- One of four legs between a spraying drone's body and its skids; the tank hangs on them as well.
- Datum: the skid's axis; z runs up along the leg, which leans inward by 20.5°.
- Foot: a joint with an 18 mm bore holds leg and skid, with an M3 screw across at z = 20, in the plane of the lean. The skid is 18 mm across.
- Tank: a clamp 30 mm long with an 18.07 mm bore at z = 234, with a 4 mm pin across it, fore and aft.
- Top: a bracket with the same bore grips the last 55 mm, up to the body's level floor, 398 mm above the skid's axis.
- Hard landing: 272 N straight up at the skid.
- Mud, fertiliser, hosing. 12,000 a year.

Every neighbour grips a round of 18 mm, so a straight tube does the job: 6061-T6 with a 1.5 mm wall, sawn, cross-drilled and anodised.

The lean turns a landing into bending. At the bracket's mouth the skid is 130 mm to the side, so 272 N gives 35 N m. The tube's section modulus is 296 mm³, which makes 119 MPa, under half of the alloy's yield strength, even if the tank braces nothing.

The top is mitred at 20.5°, so it lies flat under the floor. The foot is cut square at z = 9.5, half a millimetre clear of the skid. The 4.1 mm hole for the clamp's pin runs fore and aft, so it pierces the tube at the neutral line of that bending and costs little strength. The 3.4 mm hole at the foot lies where the bending is still small.

CAD program (FreeCAD, mm):

```python
"""Leg."""

from math import cos, radians

import FreeCAD as App
import Part
from FreeCAD import Vector

ARM_Z = 453
CLEAR = {3: 3.4, 4: 4.5}
FLOOR = -37
FOAM_D = 36
LEG_D = 18
LEG_WALL = 1.5
LEG_SPLAY = 20.5
LEG_FOOT = 9.5
LEG_LENGTH = (ARM_Z + FLOOR - FOAM_D / 2) / cos(radians(LEG_SPLAY))
CLAMP_AT = 234
CLAMP_PIN = (4, 24)  # sets the clamp's height and bearing on the leg
TEE_CROSS = (0, 20)
LEVEL = App.Rotation(Vector(0, 1, 0), LEG_SPLAY)  # the horizontal, in a leg's frame


def peg(d, start, end):
    """A cylinder from start to end."""
    way = Vector(*end) - Vector(*start)
    return Part.makeCylinder(d / 2, way.Length, Vector(*start), way)


foot = Vector(0, 0, LEG_FOOT)
leg = Part.makeCylinder(LEG_D / 2, LEG_LENGTH, foot)
leg = leg.cut(Part.makeCylinder(LEG_D / 2 - LEG_WALL, LEG_LENGTH, foot))

above = Part.makeBox(4 * LEG_D, 4 * LEG_D, 4 * LEG_D, Vector(-2 * LEG_D, -2 * LEG_D, 0))
above.Placement = App.Placement(Vector(0, 0, LEG_LENGTH), LEVEL)
leg = leg.cut(above)

leg = leg.cut(peg(CLEAR[3], (-LEG_D, 0, TEE_CROSS[1]), (LEG_D, 0, TEE_CROSS[1])))
leg = leg.cut(peg(CLAMP_PIN[0] + 0.1, (0, -LEG_D, CLAMP_AT), (0, LEG_D, CLAMP_AT)))

result = leg
Part.show(result)
```
